A 42 mm stepper motor (M3 on a 31 mm square, 22 mm pilot) has to stand on a base plate with its shaft level, 43.4 mm up, and drive a screw above it by an endless belt of fixed length that is fitted and tightened here. Measured from the motor's mounting face towards its shaft end, the belt runs at 19.5 mm and pulls almost straight up with about 100 N, the base has M4 threads at 16 mm, 13 mm to each side of the shaft, and an end plate stands at 25.5 mm. The drive is indoors and covered, and 300 are needed a year.

With only 100 N of belt pull, a plain angle will do: 2 mm steel, laser-cut, bent once and zinc-plated.

The foot points towards the belt. Its screws then lie only 3.5 mm from the line of pull, so the belt hardly tries to tip the bracket. The foot ends 1.5 mm short of the end plate.

The upright is 42 mm wide, like the motor. The belt acts 18.5 mm from the sheet's middle, so it bends the sheet with 1.85 N m. Across the lower motor slots 35 mm of width remain: 1850 / 23.5 = 79 MPa, which mild steel bears.

The belt is tightened by sliding the motor down, so the pilot hole and the four screw holes are all upright slots with 3 mm of travel. The laser cuts them at no extra step, and no separate tensioner is needed.

The part in CadQuery (millimetres):

```python
"""X motor bracket.

Placed as in the whole machine: the motor's mounting face is at x = 129 with its shaft end towards +x,
the shaft is at y = 25, and the top of the base plate is at z = 11.
"""

import math
import cadquery as cq

CLEAR = {3: 3.4, 4: 4.5, 5: 5.5}
FOOT_H = 3
BASE_T = 8
BASE_TOP = FOOT_H + BASE_T
X_Z = 143
X_SCREW_Y = 41
BELT_CENTRES = 90
X_MOTOR_X, X_MOTOR_Y = 129, 25
X_MOTOR_Z = X_Z - math.sqrt(BELT_CENTRES**2 - (X_SCREW_Y - X_MOTOR_Y) ** 2)
BRACKET_T, BRACKET_W, BRACKET_TOP, BRACKET_TOE, BELT_SLOT = 2, 42, 78, 153, 3
BRACKET_SCREWS = [(145, X_MOTOR_Y - 13), (145, X_MOTOR_Y + 13)]
NEMA17 = dict(side=42.3, length=40, pitch=31, shaft=24)
PILOT_D = 22


def bent_sheet():
    """The bent sheet, with an inner bend radius of one thickness."""
    x, z = X_MOTOR_X, BASE_TOP
    t = BRACKET_T
    return (
        cq.Workplane("XZ", origin=(0, X_MOTOR_Y + BRACKET_W / 2, 0))
        .polyline([
            (x, z),
            (BRACKET_TOE, z),
            (BRACKET_TOE, z + t),
            (x + t, z + t),
            (x + t, BRACKET_TOP),
            (x, BRACKET_TOP),
        ])
        .close()
        .extrude(BRACKET_W)
        .edges(cq.selectors.NearestToPointSelector((x, X_MOTOR_Y, z)))
        .fillet(2 * t)
        .edges(cq.selectors.NearestToPointSelector((x + t, X_MOTOR_Y, z + t)))
        .fillet(t)
    )


def bracket_slots():
    """The motor slides down these to tighten the belt; NEMA 17 face."""
    pilot, screw = PILOT_D + 0.4, CLEAR[3]
    return (
        cq.Workplane("YZ", origin=(X_MOTOR_X, X_MOTOR_Y, X_MOTOR_Z))
        .slot2D(BELT_SLOT + pilot, pilot, 90)
        .rarray(NEMA17["pitch"], NEMA17["pitch"], 2, 2)
        .slot2D(BELT_SLOT + screw, screw, 90)
        .extrude(BRACKET_T)
    )


screw_holes = (
    cq.Workplane("XY", origin=(0, 0, BASE_TOP))
    .pushPoints(BRACKET_SCREWS)
    .circle(CLEAR[4] / 2)
    .extrude(BRACKET_T)
)

result = bent_sheet().cut(bracket_slots()).cut(screw_holes)
```
